On top of a patient hoist's mast we need the fork in which the lifting boom pivots. Datum is the pivot axis, running across.

The mast is a tube leaning back 13 degrees and cut off level, 65 below the datum and centred under it. Its end measures 51 front to back and 40 across. The boom is 30 wide with a 1 mm bush flange on each side, and needs 1 mm of side play. A 12 mm shoulder screw clamps a sleeve between the fork's sides.

The boom is 50 deep and runs on 16 behind the pivot. In use its root swings from 17 degrees below level to 82 above; parked, it points 35 below.

The actuator pushes the boom up ahead of the pivot, so the boom pulls the fork upward: 5.9 kN at full load, 8.8 kN at proof. 3,000 a year.

The pull is upward, so the fork works in tension and its weld to the mast must hold. A U folded from 4 mm S355 gives two cheeks and a back web in one laser-cut piece, and it can be welded to the tube's end on three sides.

The cheeks are 33 apart: 30 for the boom, 2 for the flanges and 1 of play. They are rounded at 25 mm about the pivot. At the 12.2 mm hole, 8.8 kN on 2 × 4 × 37.8 mm is 29 MPa, and the bearing pressure is 92 MPa. The hole is drilled through both cheeks after folding, so it is in line.

The web is at the back and can't run up to the pivot. The boom's tail corner sweeps a 30 mm radius and crosses the web's inner face 21 below the axis. So the web ends 24 below it.

The part in FreeCAD (millimetres):

```python
"""Mast head."""

import math

import FreeCAD as App
import Part
from FreeCAD import Vector

MAST_TUBE = dict(w=50, h=40, wall=4, r=5)
BOOM_TUBE = dict(w=50, h=30, wall=4, r=5)
THIN_PLATE = 4
FOLD_R = 4
END_PLAY = 1
FLANGE_T = 1
MAST_FACE = MAST_TUBE["w"] / 2
MAST_PIN_D = 12
HEAD_H, HEAD_WEB, BOLT_HOLE = 65, 24, MAST_PIN_D + 0.2
HEAD_IN = BOOM_TUBE["h"] + 2 * FLANGE_T + END_PLAY
SIDES = (-1, 1)


def rounded_block(x_max, length, width, top, r):
    """A block that hangs 300 down from z = top, with its upright edges rounded."""
    block = Part.makeBox(length, width, 300, Vector(x_max - length, -width / 2, top - 300))
    upright = [
        e for e in block.Edges
        if abs(e.Vertexes[0].Z - e.Vertexes[-1].Z) > 1
    ]
    return block.makeFillet(r, upright)


def channel(cheek, web, gap, t, top):
    """A folded U along z: two cheeks of that outline, gap apart, and a web that has its inner face at x = web and ends at z = top."""
    outer = rounded_block(web + t, 200 + 2 * t, gap + 2 * t, top, FOLD_R + t)
    inner = rounded_block(web, 200, gap, top, FOLD_R)
    cheeks = [
        Part.makeBox(100, t, 100, Vector(-50, side * (gap + t) / 2 - t / 2, top))
        for side in SIDES
    ]
    outline = cheek.translated(Vector(0, -gap, 0)).extrude(Vector(0, 2 * gap, 0))
    return outer.cut(inner).multiFuse(cheeks).common(outline)


def cross_hole(d, x=0, z=0):
    return Part.makeCylinder(d / 2, 200, Vector(x, -100, z), Vector(0, 1, 0))


def head_cheek():
    """Round about the boom's pivot; the web lies toward +x, and ends below the boom's tail."""
    fold = MAST_FACE - THIN_PLATE - FOLD_R - 2
    start = Vector(-MAST_FACE, 0, 0)
    end = Vector(fold, 0, -math.sqrt(MAST_FACE**2 - fold**2))
    sides = Part.makePolygon([
        start,
        Vector(-MAST_FACE, 0, -HEAD_H),
        Vector(MAST_FACE, 0, -HEAD_H),
        Vector(MAST_FACE, 0, -HEAD_WEB),
        Vector(fold, 0, -HEAD_WEB),
        end,
    ])
    crown = Part.Arc(end, Vector(0, 0, MAST_FACE), start).toShape()
    return Part.Face(Part.Wire(sides.Edges + [crown]))


result = channel(head_cheek(), MAST_FACE - THIN_PLATE, HEAD_IN, THIN_PLATE, -HEAD_WEB).cut(cross_hole(BOLT_HOLE)).removeSplitter()
Part.show(result)
```
